Needed: 800 a year, four per quadcopter. Each carries one motor out from the body and must be replaceable after a crash. Distances run from the craft's centre along the arm.

- Body plates clamp it above and below out to 42.6 mm. M3 screws pass at 15 and 36.5 mm. The inner one comes from below and must find its thread in the arm, with nothing above the top face.
- Neighbouring arms lie at 71 degrees on one side and 109 on the other. A central key reaches 6.9 mm, with a round lobe of 4.4 mm diameter centred at 7 mm.
- A standoff leaves 9.5 mm beside the axis at 28 mm.
- Motor axis at 134 mm: four M3 on a 16 mm circle, at 45 degrees to the arm. Under the shaft a screw head dips 1.8 mm into the arm; it and its 5 mm washer must come out downward.
- A printed foot slides on over the arm's tip with 0.2 mm of play. Its sole lies under the head, and the motor screws hold it.
- Thrust 18 N upward at the motor.
- Three motor wires at 25 V lie on it, near radio antennas.

Live wires and nearby antennas call for a plate that does not conduct, so I take phenolic laminate, routed flat. It is much softer than carbon laminate, so the arm is 6 mm thick.

The worst section is at the outer screw, 14.8 mm wide less a 3.2 mm hole: 18 x 97.5 / (11.6 x 36 / 6) = 25 MPa. From there the arm tapers toward 10 mm at 110 mm, as the bending moment falls. At full thrust the tip rises about 3 mm, which flight tests must accept.

The head is 21.2 mm wide and leaves 3.3 mm outside the motor holes. A 7 mm hole clears the shaft's washer and screw. Two windows in the head save weight. The head runs on to a blunt point 24 mm past the motor axis, and the foot slides over it.

The root is cut to a wedge that fits between its neighbours, with a notch for the key's lobe and 0.1 mm of play. A press nut sits in a 1.7 mm recess, below the top face, so the clamping plate lies flat.

The part in CadQuery (millimetres):

```python
"""Arm."""

import math
import cadquery as cq

ARM_T = 6
EDGE_BREAK = 0.4
M3_CLEAR = 3.2
PRESS_NUT_HOLE, NUT_RECESS_D, NUT_RECESS_H, NUT_SHANK_H = 4.2, 6.6, 1.7, 1.1
ARM_ANGLE, MOTOR_R = 35.5, 134
INNER_SCREW_R, OUTER_SCREW_R = 15, 36.5
MOTOR_PCD = 16  # standard 16 mm motor seat, 4 x M3
ROOT_R, ROOT_HALF, NECK_R, NECK_HALF, HEAD_HALF = 7, 7.4, 110, 5, 10.6
HEAD_FROM, HEAD_TO, HEAD_TIP = -9, 14, 25  # from the motor axis
ROOT_PLAY = 0.1
KEY_LOBE_R = 2.2
SHAFT_CLEAR = 7
TIP_WINDOW = [(8, 0, 1.4), (12.5, 8, 1.4), (21.5, 0, 1.4), (12.5, -8, 1.4)]
NECK_WINDOW = [(-9.5, 0, 1.4), (-13, 3.4, 1.4), (-19.5, 0, 1.4), (-13, -3.4, 1.4)]


def outline(corners):
    """A polygon of (x, y, radius) corners, rounded."""
    turn = sum(a[0] * b[1] - a[1] * b[0] for a, b in zip(corners, corners[1:] + corners[:1]))
    points = [c[:2] for c in (corners if turn > 0 else corners[::-1])]
    shape = cq.Sketch().polygon(points + points[:1])
    for x, y, r in corners:
        shape = shape.vertices(cq.selectors.NearestToPointSelector((x, y, 0))).fillet(r).reset()
    return shape


def arm_outline():
    slope = math.tan(math.radians(ARM_ANGLE))
    half = [(ROOT_R, ROOT_R * slope - ROOT_PLAY, 0.5), ((ROOT_HALF + ROOT_PLAY) / slope, ROOT_HALF, 2), (OUTER_SCREW_R, ROOT_HALF, 30),
            (NECK_R, NECK_HALF, 25), (MOTOR_R + HEAD_FROM, HEAD_HALF, 4), (MOTOR_R + HEAD_TO, HEAD_HALF, 3)]
    return outline(half + [(MOTOR_R + HEAD_TIP, 0, 2.5)] + [(x, -y, r) for x, y, r in half[::-1]])


arm = (
    cq.Workplane("XY")
    .placeSketch(arm_outline())
    .extrude(ARM_T)
    .faces(">Z")
    .edges()
    .chamfer(EDGE_BREAK)
)

key_lobe = cq.Workplane("XY", origin=(ROOT_R, 0, 0)).circle(KEY_LOBE_R + ROOT_PLAY).extrude(ARM_T)
screws = (
    cq.Workplane("XY")
    .pushPoints([(INNER_SCREW_R, 0), (OUTER_SCREW_R, 0)])
    .circle(M3_CLEAR / 2)
    .extrude(ARM_T)
)

motor = cq.Workplane("XY", origin=(MOTOR_R, 0, 0))
shaft = motor.circle(SHAFT_CLEAR / 2).extrude(ARM_T)
windows = motor.placeSketch(outline(TIP_WINDOW), outline(NECK_WINDOW)).extrude(ARM_T)
motor_pitch = MOTOR_PCD / math.sqrt(2)
motor_screws = (
    cq.Workplane("XY", origin=(MOTOR_R, 0, 0))
    .rarray(motor_pitch, motor_pitch, 2, 2)
    .circle(M3_CLEAR / 2)
    .extrude(ARM_T)
)

arm = arm.cut(key_lobe).cut(screws).cut(shaft).cut(windows).cut(motor_screws)

arm = (
    arm.faces(">Z")
    .workplane(origin=(INNER_SCREW_R, 0, ARM_T))
    .cboreHole(PRESS_NUT_HOLE, NUT_RECESS_D, NUT_RECESS_H, NUT_RECESS_H + NUT_SHANK_H)
)

result = arm
```
